This plate closes the top of a hollow, welded robot arm, 140 mm high, and carries the arm's bending together with the plate below.

Distances run from the shoulder axis toward the tip, on the centre line:
- side walls: inner faces 200 mm apart, joined at the tip by a half circle of radius 100 about 1,520 mm;
- at the axis: a Ø200 hub, welded in;
- at 272 mm: a standpipe, Ø65 outside and Ø49 inside, welded on top, with cables passing down it in a Ø48 conduit, which also lines the hole in this plate;
- at 811 mm: a gland M32 × 1.5;
- at 1,147 mm: a Ø50 pipe that passes right through, its flange held by four M5 on Ø78, at 45°.

Bending at the root is 2.9 kN·m. The arm is painted and works in dust. We build 60 a year.

If the two skins alone took the root moment, each would carry 2.9 kN·m / 135 mm = 21.5 kN. At the standpipe's Ø49 hole, 151 × 5 mm is left, so the stress is 28 MPa. Hence 5 mm S235, which welds to the walls and hub.

The plate is 200 mm wide and lies between the walls, with a round tip of radius 100. At the root it is hollowed to fit the hub. Two horns run on beside the hub to 35 mm from the axis, which lengthens the weld there.

Laser cutting gives the outline and the holes: Ø49 to match the standpipe's bore, and Ø51 to pass the Ø50 pipe. The M32 × 1.5 and four M5 threads are cut after welding. In 5 mm they have about three and six turns, enough for a gland and a light flange.

The model, in CadQuery:

```python
"""Top skin."""

import math
import cadquery as cq


def ring(count, pitch_d, start=0, centre=(0, 0)):
    """Points at even steps on a circle."""
    turns = [math.radians(start + 360 * k / count) for k in range(count)]
    return [(centre[0] + pitch_d / 2 * math.cos(a), centre[1] + pitch_d / 2 * math.sin(a)) for a in turns]


GLAND_D = 32
ARM_W = 210
ARM_T = 5
ARM_L = 1520
ARM_IN = ARM_W - 2 * ARM_T
PIPE_X = -272
PIPE_D = 65
PIPE_T = 8
TIP_PIPE_X = -1147
TIP_PIPE_D = 50
PIPE_FLANGE_SCREWS = ring(4, 78, 45)
TOP_GLAND_X = -811


def moved(points, x=0, y=0):
    return [(a + x, b + y) for a, b in points]


SKIN_HORN = 35  # the two horns stop this short of the hub's centre


def make_top_skin():
    skin = (
        cq.Workplane("XY")
        .moveTo(-SKIN_HORN, -ARM_IN / 2)
        .lineTo(-SKIN_HORN, ARM_IN / 2)
        .lineTo(-ARM_L, ARM_IN / 2)
        .threePointArc((-ARM_L - ARM_IN / 2, 0), (-ARM_L, -ARM_IN / 2))
        .close()
        .extrude(ARM_T)
    )
    skin = skin.cut(cq.Workplane("XY").circle(ARM_IN / 2).extrude(ARM_T))
    for points, d in (
        ([(PIPE_X, 0)], PIPE_D - 2 * PIPE_T),
        ([(TIP_PIPE_X, 0)], TIP_PIPE_D + 1),
        (moved(PIPE_FLANGE_SCREWS, TIP_PIPE_X), 5),
        ([(TOP_GLAND_X, 0)], GLAND_D),
    ):
        skin = skin.cut(cq.Workplane("XY").pushPoints(points).circle(d / 2).extrude(ARM_T))
    return skin


result = make_top_skin()
```
